We need 3,200 of these links a year. Sixteen of them make up the four toggles that raise a pallet, working in pairs.

Each link joins two hardened 20 mm pins, 78 mm apart, and swings about 50 degrees a stroke. Halfway between the pins, a spacer with a 10 mm end ties it to its twin. Links nest side by side: each has an 11 mm wide space between its neighbours, and the pins' retaining rings lie against the outer ones. A plate lies 25 mm beyond the pin at one end or the other.

Size it for 4.5 kN along its length, which is a toggle's whole load on one link. Nobody will grease it. All links must be alike, or the pallet sits crooked.

Length between holes and thickness are what must repeat. The arm is laser-cut from thicker S355 plate, faced on both sides to 10 mm within 0.05, and its three holes are drilled and reamed in a jig. That leaves 1 mm in all beside its neighbours.

With no grease, each end gets a 23 mm hole for a pressed-in dry bush of 20 mm bore. At 4.5 kN the bush carries 4,500 / (20 x 10) = 22.5 MPa.

The outline is a plain slot shape, 38 mm wide, so the ends have a 19 mm radius and clear the plate by 6 mm. Beside a bush, (38 − 23) x 10 = 150 mm² of steel remains, which gives 30 MPa. The centre hole is 10 mm, for the spacer's press fit.

The part in build123d (millimetres):

```python
"""Toggle arm. Faced on both sides to within 0.05: the pairs nest, and the pins' circlips lie against them."""

from build123d import *

ARM_BUSH = (20, 23, 10)
ARM_L = 78
ARM_W = 38
ARM_T = 10
SPACER_END = 10
CUT = Mode.SUBTRACT


def about(middle, size):
    return middle - size / 2, middle + size / 2


def holes(spots, d):
    """Round holes in a sketch."""
    with Locations(*spots):
        Circle(d / 2, mode=CUT)


def grid(u, v, du, dv):
    """Two or four spots about (u, v)."""
    return sorted({(a, b) for a in about(u, du) for b in about(v, dv)})


with BuildPart() as arm:
    with BuildSketch():
        SlotCenterToCenter(ARM_L, ARM_W)
        holes(grid(0, 0, ARM_L, 0), ARM_BUSH[1])
        holes([(0, 0)], SPACER_END)
    extrude(amount=ARM_T)

result = arm.part
```
